Fitters bring cables in under a cabinet through a flap that is hinged along its top edge. They need both hands, so the flap must prop itself open at 65° and let go when the prop is lifted by hand. You are designing that prop.

With the flap shut, measure from its hinge axis. The pivot on the flap lies 4.85 mm to the rear and 101 mm down. The fixed pin lies 49.65 mm to the rear and 106 mm down. Both are shoulder screws, 7 mm in diameter with 3 mm between head and seat, and their axes are parallel to the hinge. The flap swings forward and up, and the prop must follow it all the way and stay attached at both ends.

The flap weighs about 1 kg. Open, its weight acts 81 mm from the hinge axis and the prop 78 mm from it, so the push along the prop is about 10 N. The place is dry and indoors. Yearly need: 600.

Between shut and 65° the pins move from 45 to 151 mm apart. I use a slotted link with a notch at the far end of the slot: when the flap is fully open, the link drops by its own weight and the notch sits over the fixed pin.

The slot runs from 37 to 150.9 mm from the pivot hole, between end centres. That leaves 8 mm spare with the flap shut and stops it at 65°. Slot, notch and hole are 7.3 mm wide for 7 mm shoulders.

The notch rises 5 mm from the slot's centre line. The slot's edge lies at 3.65 mm, so the pin's axis sits 1.35 mm beyond it and bears on a straight wall. In a notch shallower than 3.65 mm it would press on the corner and could push the link up and off.

The link is 18 mm wide and grows to 23 mm at the notch, which keeps 5.35 mm of steel around it. It is laser cut from 2.5 mm S235, which leaves 0.5 mm of play under the screw heads, then deburred and zinc plated.

CAD program (OpenSCAD, mm):

```openscad
// Flap stay. Its notch drops over the pin and props the flap open; it is lifted by hand to let go.
// Origin: the middle of the pivot hole. The slot runs along +x and the notch rises to +y, which is up in the cabinet.

$fn = 96;

FOOT_T = 3;
FLAP_D = 20;
FLAP_T = 1.2;
FLAP_SWING = 65;
LEAF_T = 1.5;
KNUCKLE_Z = 156;
LEAF_PIN_D = 4;
LEAF_PLAY = 0.3;
KNUCKLE_Y = -(LEAF_PIN_D + LEAF_PLAY) / 2 - LEAF_T;
STAY_T = 2.5;
STAY_W = 18;
STAY_SLOT = 7.3;
STAY_NOTCH = 5;
STAY_OVERRUN = 8;
SHOULDER_D = 7;
LUG_REACH = 20;
FLAP_LUG_Z = 55;
STAY_POST_Y = 46;
STAY_POST_H = 47;

// [y, z] in the plane that the stay moves in: y to the rear from the cabinet's front face, z up from its underside
FLAP_AXIS = [KNUCKLE_Y, KNUCKLE_Z];
FLAP_PIVOT = [FLAP_T - FLAP_D + LUG_REACH, FLAP_LUG_Z];
POST_PIN = [STAY_POST_Y, FOOT_T + STAY_POST_H];

// Turns a [y, z] vector as the flap swings open
function swing(v, a) = [v[0] * cos(a) + v[1] * sin(a), v[1] * cos(a) - v[0] * sin(a)];

shut = round(norm(POST_PIN - FLAP_PIVOT)) - STAY_OVERRUN;
open_reach = norm(POST_PIN - FLAP_AXIS - swing(FLAP_PIVOT - FLAP_AXIS, FLAP_SWING));
drawn = round(10 * (open_reach - (STAY_SLOT - SHOULDER_D) / 2)) / 10;

module slot(from, to, width) {
    hull() {
        translate(from) circle(d = width);
        translate(to) circle(d = width);
    }
}

linear_extrude(height = STAY_T, center = true)
    difference() {
        union() {
            slot([0, 0], [drawn, 0], STAY_W);
            slot([drawn, 0], [drawn, STAY_NOTCH], STAY_W);
        }
        slot([drawn, 0], [drawn, STAY_NOTCH], STAY_SLOT);
        slot([shut, 0], [drawn, 0], STAY_SLOT);
        circle(d = STAY_SLOT);
    }
```
